Under a spraying drone's arm, this part brings liquid down from a swivel to a nozzle. The datum is the swivel's lower face.
- The swivel has an 11 mm recess, 3 mm deep, and behind it an M10 x 1 thread to 14.5 mm depth.
- The nozzle's upper face sits 74 mm below the datum. It has the same recess and an M10 x 1 thread to 13 mm depth.
- O-rings of 8.5 x 1.5 mm seal in both recesses.
- The nozzle sprays a flat fan. A crew must turn the part with a spanner to aim the fan, then lock it with an M10 x 1 nut 5 mm high under the swivel.
- 0.6 L/min at 3 bar, pesticide and fertiliser.
- 800 a year.

A pipe with a thread at each end is a lathe job, so I turn it from 6061-T6 bar, 98 mm long and 13 mm across. Fertiliser and copper sprays pit bare aluminium, so the stalk is then anodised, bore included, and the crew rinses it with clean water after each day's spraying.

The bore is 6 mm. At 0.6 L/min the liquid moves at 0.35 m/s, so little pressure is lost. Each thread has a groove 8.6 mm in diameter and 2 mm wide. In the 11 mm recess this leaves 1.2 mm for a 1.5 mm O-ring, a squeeze of one fifth, and the wall under the ring is still 1.3 mm.

The nozzle's thread ends at a shoulder and screws home. The upper thread has none at the swivel. It runs on 6 mm below the datum, so the nut can lock the stalk at whatever angle the fan needs. Two flats, 11 mm across and 10 mm long, take the spanner below the nut.

The part in build123d (millimetres):

```python
"""Nozzle stalk. A pipe with M10 x 1 at both ends; the swivel's foot lies at z = 0. It is turned until the fan lies across the line of flight, and its nut locks it there."""

from build123d import *

STALK_D = 13
STALK_BORE = 6
STALK_LENGTH = 74
STALK_THREAD = 12
NECK_D = 8.6
NECK_WIDE = 2
RING_AT = 0.7
NUT_RUN = 6
STALK_FLATS = 11
FLATS_AT = -18
FLATS_WIDE = 10


def outline(corners):
    """A polygon of (x, y) or (x, y, corner radius)."""
    with BuildSketch() as sketch:
        Polygon(*[c[:2] for c in corners], align=None)
        for x, y, radius in (c for c in corners if len(c) == 3):
            fillet(sketch.vertices().sort_by_distance((x, y, 0))[0], radius)
    face = sketch.sketch.face()
    return face if face.normal_at().Z > 0 else -face


def block(x, y, z, mode=Mode.ADD):
    with Locations((sum(x) / 2, sum(y) / 2, sum(z) / 2)):
        Box(abs(x[1] - x[0]), abs(y[1] - y[0]), abs(z[1] - z[0]), mode=mode)


def turned(profile, mode=Mode.ADD):
    """Revolves a list of (radius, z) about z."""
    revolve(Plane.XZ * outline(profile), Axis.Z, mode=mode)


r, bore, neck, ring_top = STALK_D / 2, STALK_BORE / 2, NECK_D / 2, RING_AT + NECK_WIDE
tip = [(bore, STALK_THREAD), (neck, STALK_THREAD), (5, STALK_THREAD - 0.7)]
upper = [(5, ring_top), (neck, ring_top), (neck, RING_AT), (5, RING_AT), (5, -NUT_RUN), (neck, -NUT_RUN), (neck, -NUT_RUN - NECK_WIDE), (r, -NUT_RUN - NECK_WIDE)]
lower = [(5, NECK_WIDE), (neck, NECK_WIDE), (neck, 0), (r, 0)]
with BuildPart() as part:
    turned(tip + upper + [(x, -STALK_LENGTH - z) for x, z in reversed(tip + lower)])
    for side in (1, -1):
        block((-r, r), (side * STALK_FLATS / 2, side * STALK_D), (FLATS_AT - FLATS_WIDE / 2, FLATS_AT + FLATS_WIDE / 2), Mode.SUBTRACT)

result = part.part
```
